- Steadies the free end of a ball screw inside the hollow rod that slides over it.
- Datum: the lower face of a 12 × 24 × 6 ball bearing fixed on the screw's tip, z = 0, positive toward the tip.
- The rod's bore is 33 mm, drawn and not ground. The rod slides 300 mm past the tip at up to 166 mm/s and turns by up to 51° each way.
- The screw turns at 2,000 rpm. A 15 mm washer and an M5 screw head hold the bearing's inner ring from above. Below the bearing the screw is 15 mm in diameter down to z = -4, then 25 mm; the ring must stay clear of it.
- Load: the screw's whip only; no thrust.
- Lightly greased, 10 to 35 °C around the machine, warmer inside.
- It must stay on the bearing when the rod is drawn off.
- 120 a year.

The ring rubs along a steel bore with little grease, so acetal suits it: it slides well and doesn't score the rod. At 32.5 mm diameter it has 0.5 mm of play in the 33 mm bore. Warming by 40 K takes up about 0.14 mm of that, so it can't jam.

The bearing sits in a 24 mm seat against a shoulder of 20 mm bore, which clears the washer. Below the bearing a barb stands in by 0.35 mm. The ring stretches by about 3% as the bearing snaps past, which acetal bears, and no circlip can come loose inside the leg.

Both outer edges have 1 mm chamfers that lead it into the rod. It is turned from rod, with the seat toward the tool. For 120 a year a mould isn't worth making.

The part in build123d (millimetres):

```python
"""Tip ring. Steadies the free end of the screw inside the rod. Its bearing snaps in behind a barb."""

from build123d import *

TIP_D = 24
TIP_W = 6
ROD_BORE = 33


def broken(corners):
    """The points of an outline; a third number chamfers that corner."""
    points = []
    for k, corner in enumerate(corners):
        here = Vector(corner[:2])
        if len(corner) == 2:
            points.append(corner)
            continue
        for other in (corners[k - 1], corners[(k + 1) % len(corners)]):
            cut = here + (Vector(other[:2]) - here).normalized() * corner[2]
            points.append((cut.X, cut.Y))
    return points


def half_section(corners):
    """A sketch in the XZ plane from (diameter, height) or (diameter, height, chamfer), to be revolved about Z."""
    with BuildSketch(Plane.XZ) as sketch:
        Polygon(*broken([(c[0] / 2, *c[1:]) for c in corners]), align=None)
    return sketch.sketch


TIP_BARB, TIP_BARB_H = 0.35, 2
TIP_RING = [(TIP_D - 2 * TIP_BARB, -TIP_BARB_H, 0.8), (ROD_BORE - 0.5, -TIP_BARB_H, 1), (ROD_BORE - 0.5, TIP_W + 4, 1), (TIP_D - 4, TIP_W + 4), (TIP_D - 4, TIP_W),
            (TIP_D, TIP_W), (TIP_D, 0), (TIP_D - 2 * TIP_BARB, 0)]
corners = TIP_RING

with BuildPart() as part:
    revolve(half_section(corners), Axis.Z)

result = part.part
```
